The driver changes batteries at the trackside, often with cold fingers and no tools. This part holds the pack down in its bay.

Datum: the centre of the pack's top face.
- Pack: 138 mm long, 47 mm wide, 370 g. Some packs carry a seventh cell on top, 23 mm across and 43 mm long, lying lengthwise on the centre line.
- Two posts stand on the centre line, 90 mm before and behind the datum. Their shoulders are level with the pack's top, and a peg 5 mm across and 9 mm high rises from each.
- A spring clip goes through each peg. The underside of its wire is 4.2 mm above the shoulder.
- Load: ten times the pack's weight, 36 N upward, when the truck rolls over.
- 50,000 a year.

The clips leave 4.2 mm above the shoulders, so the strap is 4 mm thick all along. With the wire's own play in its hole, it rattles by less than 0.5 mm. Two round holes of 5.4 mm over the 5 mm pegs would allow an error of 0.4 mm in their spacing, and that is too little. PA6 grows by about 0.7% as it takes up moisture from the air, which is 1.3 mm over the 180 mm between the holes, while the glass-filled chassis under the posts grows by only some 0.4 mm. The strap would then miss its pegs by about 0.5 mm and have to be forced on. So one of the two holes is a slot 5.4 mm wide and 8 mm long, lying lengthwise. Together with the play in the round hole it allows an error of 1.7 mm either way, and the strap still drops on by hand, whichever end is in front.

The top cell needs a way through. I open a window 26 mm wide, with 133 mm at full width, so the cell can sit anywhere along the pack. That leaves two rails 8 mm wide. With 36 N spread over the pack and the posts 180 mm apart, the bending moment in the middle is 18 x 90 - 18 x 34.5 = 1000 N mm. Two rails of 8 x 4 mm then see about 23 MPa, which suits moulded PA6, and it survives being dropped and stepped on.

Outside, the strap is 42 mm wide over the pack and narrows to 16 mm at the posts. It is flat on both faces, so a simple two-part mould makes it.

The part in FreeCAD (millimetres):

```python
"""Battery strap."""

import math

import FreeCAD as App
import Part
from FreeCAD import Vector

DRAFT = 0.6
STRAP_REACH = 90
STRAP_T = 4
PEG_D = 5
SLOT_L = 8  # the strap outgrows the chassis as it takes up moisture


def outline(points, r, z, inset):
    """A polygon with corners of radius r, at height z, its sides moved in by inset."""
    corners = [Vector(x, y, z) for x, y in points]
    arcs = []
    for i, corner in enumerate(corners):
        u = (corner - corners[i - 1]).normalize()
        v = (corners[(i + 1) % len(corners)] - corner).normalize()
        # inward normals of the two sides, the points run counterclockwise
        n1 = Vector(-u.y, u.x, 0)
        n2 = Vector(-v.y, v.x, 0)
        reach = r if u.cross(v).z > 0 else -r
        centre = corner + (n1 + n2) * (reach / (1 + n1.dot(n2)))
        middle = (n1 + n2).normalize()
        arcs.append([centre + n * (inset - reach) for n in (n1, middle, n2)])

    edges = []
    for i, arc in enumerate(arcs):
        edges.append(Part.Arc(*arc).toShape())
        edges.append(Part.LineSegment(arc[2], arcs[(i + 1) % len(arcs)][0]).toShape())
    return Part.Wire(edges)


def drafted(points, r, z_wide, z_narrow):
    """A solid with the full outline at z_wide, narrowing by DRAFT towards z_narrow."""
    inset = abs(z_narrow - z_wide) * math.tan(math.radians(DRAFT))
    wires = [outline(points, r, z_wide, 0), outline(points, r, z_narrow, inset)]
    return Part.makeLoft(wires, True, True)


def both_sides(half):
    return [*half, *[(-x, y) for x, y in reversed(half) if x]]


end = STRAP_REACH + 8
plate = drafted(
    both_sides([(8, -end), (8, 10 - end), (21, -72), (21, 72), (8, end - 10), (8, end)]), 5, 0, STRAP_T
)
window = drafted(both_sides([(0, -84), (13, -68), (13, 68), (0, 84)]), 4, STRAP_T, 0)

peg_r = (PEG_D + 0.4) / 2
hole = Part.makeCylinder(peg_r, STRAP_T, Vector(0, STRAP_REACH, 0))

low = -STRAP_REACH - (SLOT_L / 2 - peg_r)
high = -STRAP_REACH + (SLOT_L / 2 - peg_r)
slot_wire = Part.Wire([
    Part.LineSegment(Vector(peg_r, low, 0), Vector(peg_r, high, 0)).toShape(),
    Part.Arc(Vector(peg_r, high, 0), Vector(0, high + peg_r, 0), Vector(-peg_r, high, 0)).toShape(),
    Part.LineSegment(Vector(-peg_r, high, 0), Vector(-peg_r, low, 0)).toShape(),
    Part.Arc(Vector(-peg_r, low, 0), Vector(0, low - peg_r, 0), Vector(peg_r, low, 0)).toShape(),
])
slot = Part.Face(slot_wire).extrude(Vector(0, 0, STRAP_T))

strap = plate.cut(window).cut(hole).cut(slot)

result = strap
Part.show(result)
```
